We need 1,500 a year of the screw that closes the insert clamp on a lathe tool holder. The operator tightens it to 4 N·m, which should give about 3.3 kN, and slackens it 3.5 turns at every corner change without taking it out.

Measure from the seat under its head. The seat lies in a clamp recess 2.4 mm deep and 11.5 mm wide. Below it the screw passes a slot 6.2 mm wide, with a 0.7 mm chamfer at its mouth, and then a spring of 6.4 mm bore. The holder's M6 × 1 thread starts 12.9 mm below the seat and is full to 27.9 mm. The key is six-lobe, size 20, shared with another screw. A guard passes overhead, so stay within 5 mm above the seat. Expect chips in the socket, and coolant.

Size 20 is a small socket for M6, and the low headroom leaves little depth for it, so the head decides this screw. It is 11 mm across and 3.4 mm high, with a domed top. The socket is 2.4 mm deep, with a pilot hole 0.4 mm deeper for chips from the broach. About 1.8 mm of steel stays between the lobes and the 0.8 mm fillet under the head, which the clamp's chamfer clears. A countersunk mouth guides the key in.

At 25 mm long the screw enters the holder's thread by 12.1 mm, keeps 8.6 mm after 3.5 turns, and stops 2.9 mm short of the thread's end, so it can't bottom.

The 3.3 kN load puts 164 MPa in the M6 section. 42CrMo4 at 40 HRC carries that easily and resists wear in the socket. Turning and broaching suit 1,500 pieces; heading dies would not pay. The finish is black.

CAD program (CadQuery, mm):

```python
"""Clamp screw."""

from math import atan2, cos, degrees, radians, sin, tan
import cadquery as cq

DRILL_POINT = 140
SCREW_D = 6
SCREW_L = 25
TIP_CHAMFER = 0.7
NECK_R = 0.8
HEAD_D, HEAD_RIM, HEAD_H, DOME_R = 11, 2.5, 3.4, 15  # the head is thicker than its socket is deep; the rim lies in the recess
LOBE_A, LOBE_B, LOBE_R, SOCKET_MOUTH, MOUTH_ANGLE = 3.95, 2.85, 0.4, 5, 120
SOCKET_DEPTH, PILOT_D, PILOT_DEPTH = 2.4, 2.8, 2.8  # in the clamp screw


def polar(length, angle):
    return cq.Vector(length * cos(radians(angle)), length * sin(radians(angle)))


def six_lobes(workplane):
    """Six lobes and the six flutes that are tangent to them."""
    centre, root = LOBE_A / 2 - LOBE_R, LOBE_B / 2
    gap = polar(centre, 30) - cq.Vector(root, 0)
    flute_r = (gap.Length**2 - LOBE_R**2) / (2 * (gap.x + LOBE_R))
    # where the lobe on +x meets the next flute
    lobe, flute = polar(centre, 0), polar(root + flute_r, 30)
    touch = lobe + (flute - lobe) * (LOBE_R / (LOBE_R + flute_r))
    reach, turn = touch.Length, degrees(atan2(touch.y, touch.x))

    lobes = workplane.moveTo(touch.x, -touch.y)
    for angle in range(0, 360, 60):
        lobes = lobes.threePointArc(polar(LOBE_A / 2, angle), polar(reach, angle + turn))
        lobes = lobes.threePointArc(polar(root, angle + 30), polar(reach, angle + 60 - turn))
    return lobes.close()


r, rim, mouth = SCREW_D / 2, (HEAD_D / 2, HEAD_RIM), (SOCKET_MOUTH / 2, HEAD_H)
pilot_r, pilot_end = PILOT_D / 2, HEAD_H - PILOT_DEPTH
mouth_end = HEAD_H - (SOCKET_MOUTH / 2 - pilot_r) / tan(radians(MOUTH_ANGLE / 2))

# the screw with its pilot hole and the countersunk mouth
screw = (
    cq.Workplane("XZ")
    .moveTo(0, pilot_end - pilot_r / tan(radians(DRILL_POINT / 2)))
    .lineTo(pilot_r, pilot_end)
    .lineTo(pilot_r, mouth_end)
    .lineTo(*mouth)
    .radiusArc(rim, DOME_R)
    .lineTo(HEAD_D / 2, 0)
    .lineTo(r + NECK_R, 0)
    .radiusArc((r, -NECK_R), -NECK_R)
    .lineTo(r, TIP_CHAMFER - SCREW_L)
    .lineTo(r - TIP_CHAMFER, -SCREW_L)
    .lineTo(0, -SCREW_L)
    .close()
    .revolve(360, (0, 0, 0), (0, 1, 0))
)

socket = six_lobes(cq.Workplane("XY", origin=(0, 0, HEAD_H))).extrude(-SOCKET_DEPTH)

result = screw.cut(socket)
```
